Design the last link of a robot arm: it joins the last wrist to the tool and houses a circuit board. Zero is the wrist's mating face; angles run from the tool connector.

- Wrist side, 75 mm across: a 55.9 mm spigot enters 7 mm. Ten M3 screws, 8 mm long through a 2.5 mm plate, sit on a 63 mm circle every 30°, except at 120° and 300°. A 3 mm locating pin is at 120°, and a radial M3 screw enters the spigot at 300°, 4.3 mm up. The wrist's PTFE sealing ring, 72.4 mm inside and 75.2 mm outside, slides on the rim of the mating face.
- Tool side: ISO 9409-1-50-4-M6 at 35 mm, locating hole at 0°.
- M8 panel connector at 0°, 14.5 mm up, reaching 7 mm inward.
- Board: 50 mm across, three M3 holes at 19 mm radius, at 90°, 180° and 270°, with soldered pins on its back. It stands on 1.5 mm spacers.

The wrist can load it with 28 N m. IP54. 4,000 a year.

Nearly everything here is round and concentric, so it is turned from 6061 bar, then drilled and tapped on both faces and anodised.

From the wrist side a 56 mm bore goes 22 mm deep. Its mouth centres the spigot and the rest houses the board. A shallow relief, 31 mm across and 2.5 mm deep, keeps the middle of the board's back clear of metal. Under the standard's 6 mm recess a 4.5 mm web remains.

The face steps down to 63 mm over 6.5 mm, so a tool's collar can centre on it. The M6 threads are 8.6 mm deep and their drill tips stop about 0.5 mm short of the board's room, which keeps it closed. At 28 N m the most loaded screw pulls under 600 N.

The connector needs a flat seat for its seal, so one is milled 34.5 mm from the axis. Its hole passes about 2 mm above the M3 thread at the same angle.

The wrist's sealing ring needs a flat rim to slide on, so the chamfer there is only 0.3 mm. That leaves the ring 1 mm of its 1.4 mm width, where a 0.8 mm chamfer would leave 0.5 mm.

The model, in CadQuery:

```python
"""Tool flange."""

import math
import cadquery as cq

TOOL_REACH = 82.3
LEAD_IN = 0.5
PITCH = {3: 0.5, 6: 1}
CLEARANCE = {3: 3.4}
R = 37.5  # barrel
TEE = 47.3  # output face to the port's axis
FLANGE_T = 2.5  # output flange
SCREW, SCREW_R, SCREW_LENGTH = 3, 31.5, 8  # connection screws
PILOT_R = 28
SCREW_ANGLES = [side * angle for side in (1, -1) for angle in range(30, 180, 30)]  # five a side
LOCK_DEPTH = 4.3
LOCK_SEAT = 5
PIN_D = 3
PIN_HOLE = 4.5
FACE_R, FACE_STEP, FACE_PCR, FACE_RECESS_R, FACE_RECESS, FACE_THREAD, FACE_PIN = 31.5, 6.5, 25, 15.75, 6, 8.6, 6
FLANGE_ROOM = 22
TOOL_BOARD_PCR = 19
TOOL_BOARD_ANGLES = (90, 180, 270)
CONNECTOR_Z = 14.5
CONNECTOR_FLAT = 34.5
CONNECTOR_FLAT_W = 15
CONNECTOR_D = 8
CONNECTOR_IN = 7
PIN_RELIEF_R = 15.5
PIN_RELIEF = 2.5
LOCK_TURN = -60  # from the connector to the alignment screw

PORT_THREAD = SCREW_LENGTH - FLANGE_T + 1
FLANGE_H = TOOL_REACH - TEE


def tan(degrees):
    return math.tan(math.radians(degrees))


def around(r, angles):
    return [(r * math.cos(math.radians(angle)), r * math.sin(math.radians(angle))) for angle in angles]


def broken(corners):
    """An outline of (r, z) corners; a third number is that corner's chamfer."""
    points = []
    for k, (r, z, *size) in enumerate(corners):
        for other in (corners[k - 1], corners[(k + 1) % len(corners)]) if size else ():
            share = size[0] / math.dist((r, z), other[:2])
            points.append((r + (other[0] - r) * share, z + (other[1] - z) * share))
        if not size:
            points.append((r, z))
    return points


def turned(corners):
    return cq.Workplane("XZ").polyline(broken(corners)).close().revolve(360, (0, 0, 0), (0, 1, 0))


def drilled(d, depth):
    """The room of a blind hole, down from z = 0."""
    return turned([(0, 0), (d / 2, 0), (d / 2, -depth), (0, -depth - d / 2 / tan(70))])


def tapped(d, depth):
    """The room of a blind thread, drilled three pitches deeper."""
    core, floor = (d - PITCH[d]) / 2, depth + 3 * PITCH[d]
    return turned([(0, 0), (d / 2, 0), (d / 2, -depth), (core, -depth), (core, -floor), (0, -floor - core / tan(70))])


def placed(hole, plane, points):
    """The hole's room at each point of the plane."""
    return cq.Workplane(plane).pushPoints(points).eachpoint(lambda loc: hole.val().moved(loc), True)


def tool_flange_profile():
    step = FLANGE_H - FACE_STEP
    return [
        (0, FLANGE_ROOM + PIN_RELIEF),
        (PIN_RELIEF_R, FLANGE_ROOM + PIN_RELIEF),
        (PIN_RELIEF_R, FLANGE_ROOM),
        (PILOT_R, FLANGE_ROOM),
        (PILOT_R, 0, LEAD_IN),
        (R, 0, 0.3),  # small, so that the wrist's sealing ring has a flat rim to slide on
        (R, step, 1),
        (FACE_R, step),
        (FACE_R, FLANGE_H, LEAD_IN),
        (FACE_RECESS_R, FLANGE_H, LEAD_IN),
        (FACE_RECESS_R, FLANGE_H - FACE_RECESS),
        (0, FLANGE_H - FACE_RECESS),
    ]


flange = turned(tool_flange_profile())

# ten threads, pin hole and the alignment screw's hole
socket = cq.Plane(origin=(0, 0, 0), xDir=(*around(1, [LOCK_TURN])[0], 0), normal=(0, 0, -1))
lock = cq.Workplane("YZ", origin=(PILOT_R + LOCK_SEAT, 0, LOCK_DEPTH))
lock_hole = lock.circle(3).extrude(8).union(lock.circle(CLEARANCE[3] / 2).extrude(-LOCK_SEAT - 1))
flange = (
    flange.cut(placed(tapped(SCREW, PORT_THREAD), socket, around(SCREW_R, SCREW_ANGLES)))
    .cut(placed(drilled(PIN_D, PIN_HOLE), socket, [(-SCREW_R, 0)]))
    .cut(lock_hole.rotate((0, 0, 0), (0, 0, 1), LOCK_TURN))
)

# tool face
face = cq.Plane(origin=(0, 0, FLANGE_H), xDir=(1, 0, 0), normal=(0, 0, 1))
flange = flange.cut(placed(tapped(6, FACE_THREAD), face, around(FACE_PCR, range(45, 360, 90)))).cut(
    placed(drilled(FACE_PIN, FACE_RECESS + 1), face, [(FACE_PCR, 0)])
)

# tool board
room = cq.Plane(origin=(0, 0, FLANGE_ROOM), xDir=(1, 0, 0), normal=(0, 0, -1))
flange = flange.cut(placed(tapped(3, 6), room, around(TOOL_BOARD_PCR, TOOL_BOARD_ANGLES)))

# connector
connector = cq.Workplane("YZ", origin=(CONNECTOR_FLAT, 0, CONNECTOR_Z))
flange = flange.cut(connector.rect(R, CONNECTOR_FLAT_W).extrude(5)).cut(
    connector.circle(CONNECTOR_D / 2).extrude(-CONNECTOR_IN - 1)
)

result = flange
```
